Where two bodies of a space capsule are held by a release pin, the pin must not carry side loads. This part does that, and it must let go without sticking.

Heights count from the top of an aluminium fitting, to which the part is glued. The fitting has a 24 mm bore, 13 mm deep, and under it a hole for the M12 pin. The lock's titanium body rests on your part, with its flat face 8 mm up. In that face is a conical cup, 34 mm wide at the mouth, 8 mm deep, with walls at 30° to the axis. The pin thickens to 16 mm at a height of 16 mm, and needs 1 mm of play.

The pin clamps the joint with 15 kN. Entry adds up to 16 kN of pressure and 7.3 kN sideways, perhaps all on one of them. Six a year.

The part has two jobs, so it gets two faces. A flat flange, 44 mm across and 8 mm high, takes the clamping. Above it a 7 mm cone takes the side load.

The cone is 0.1 mm smaller in diameter than its cup and ends 1 mm short of the floor. So the flat faces always meet first, and the cone can't wedge. At 30° it would slip free anyway, at any friction below 0.57.

31 kN on the ring between cup and flange edge is about 57 MPa. 7.3 kN across the cone's root is under 10 MPa. 316 stainless stands both, and is less apt to seize on the titanium than titanium would be.

Below, a spigot of 23.96 mm centres the part in its bore with room for glue. It is 12 mm long, so it doesn't touch bottom. A 13 mm bore gives the pin its play. Every face is round, and two chuckings on the lathe make it.

The part in FreeCAD (millimetres):

```python
"""Shear cone."""

import math
import FreeCAD as App
import Part
from FreeCAD import Vector


def tan(degrees):
    return math.tan(math.radians(degrees))


CONE_T = 8
CONE_D = 34
CONE_H = 7
CONE_SPIGOT = 24
CONE_SEAT = 13
PIN_THREAD = 12
PIN_PLAY = 1


def section(*corners):
    """Half the section of a round piece from (diameter, z) corners; a third number is that corner's chamfer."""
    points = []
    for k, (d, z, *chamfered) in enumerate(corners):
        here = Vector(d / 2, 0, z)
        for other in (corners[k - 1], corners[(k + 1) % len(corners)]) if chamfered else ():
            points.append(here + (Vector(other[0] / 2, 0, other[1]) - here).normalize() * chamfered[0])
        points += [] if chamfered else [here]
    return Part.Face(Part.makePolygon(points + points[:1]))


def turned(*corners):
    return section(*corners).revolve(Vector(0, 0, 0), Vector(0, 0, 1), 360)


def cone_d(height):
    return CONE_D - 2 * height * tan(30)


top, bore = CONE_T + CONE_H, PIN_THREAD + PIN_PLAY

result = turned((bore, top, 0.3), (cone_d(CONE_H) - 0.1, top), (CONE_D - 0.1, CONE_T), (44, CONE_T, 0.5), (44, 0, 0.5), (CONE_SPIGOT - 0.04, 0), (CONE_SPIGOT - 0.04, 1 - CONE_SEAT, 0.8), (bore, 1 - CONE_SEAT, 0.3))
Part.show(result)
```
